Hang a tag reader under the floor of a driverless vehicle. It reads tags in the ground, and steel close to its antenna shortens its range.

Heights are from the ground, x from the reader's middle. The vehicle's floor has its underside at 100 mm, with M5 nuts at x ±62. The reader is 80 × 80 × 22 mm and weighs 180 g; its top face belongs at 57 mm. Two M4 screws come up through it at x ±30, and their nuts must be reachable before the assembly is fitted from below. Vibration from concrete joints is the only load. Dry indoor use, 300 a year.

The reader has to sit 43 mm under a steel floor without more steel beside it. That rules out sheet steel, so I chose 3 mm PETG, which doesn't conduct.

Aluminium bends well, but it wouldn't meet the need. The antenna's alternating field drives eddy currents in any metal, and this base lies flat against the reader's back, while the steel floor keeps 43 mm away. An aluminium bracket would itself shorten the range. The PETG strip has its base's underside at 57 mm and its feet's tops at 100. It needs washers under the M5 heads and the M4 nuts, and M5 × 10 screws. At ten times the reader's weight each foot takes 9 N, 14 mm from its screw: 126 N mm on a section of 75 mm³, or 1.7 MPa, where PETG yields at about 50.

The shape is a hat turned upside down: a flat base at 57 mm, two legs, and two feet against the floor. The legs stand at x ±48, outside the 80 mm reader, and leave 90 mm between them for the M4 nuts. The feet run out to x ±72, with 5.5 mm holes at ±62. Screws there are reached from below, beside the reader.

A strip 50 mm wide is enough for 180 g. It is laser cut and bent four times along heated lines. Without a coating it needs no masking, and indoors PETG doesn't ask for one.

CAD program (CadQuery, mm):

```python
"""Reader bracket in 3 mm PETG, because any metal against the tag reader's back shortens its range."""

import cadquery as cq

light_t = 3
clearance = {3: 3.4, 4: 4.5, 5: 5.5, 6: 6.6, 8: 9, 10: 11}


def grid(xs, ys):
    return [(x, y) for x in xs for y in ys]


castor_h = 100
reader_z = 57
reader_bracket_screws = grid((-62, 62), [0])
reader_screws = grid((-30, 30), [0])


def level(z):
    return cq.Workplane("XY", origin=(0, 0, z))


def bends(*corners):
    """Picks the edges across the sheet at these (x, z) corners, on both sides of the middle."""
    return lambda e: (round(abs(e.Center().x)), round(e.Center().z)) in corners


foot, leg, top = 72, 48, castor_h - light_t
inner_leg, floor = leg - light_t, reader_z + light_t

bracket = (
    cq.Workplane("XZ")
    .polyline([
        (-foot, top), (-leg, top), (-leg, reader_z), (leg, reader_z), (leg, top), (foot, top),
        (foot, castor_h), (inner_leg, castor_h), (inner_leg, floor),
        (-inner_leg, floor), (-inner_leg, castor_h), (-foot, castor_h),
    ])
    .close()
    .extrude(25, both=True)
    .edges("|Y").filter(bends((leg, top), (inner_leg, floor))).fillet(light_t)
    .edges("|Y").filter(bends((inner_leg, castor_h), (leg, reader_z))).fillet(2 * light_t)
    .copyWorkplane(level(castor_h))
    .pushPoints(reader_bracket_screws)
    .hole(clearance[5], light_t)
    .copyWorkplane(level(floor))
    .pushPoints(reader_screws)
    .hole(clearance[4], light_t)
)

result = bracket
```
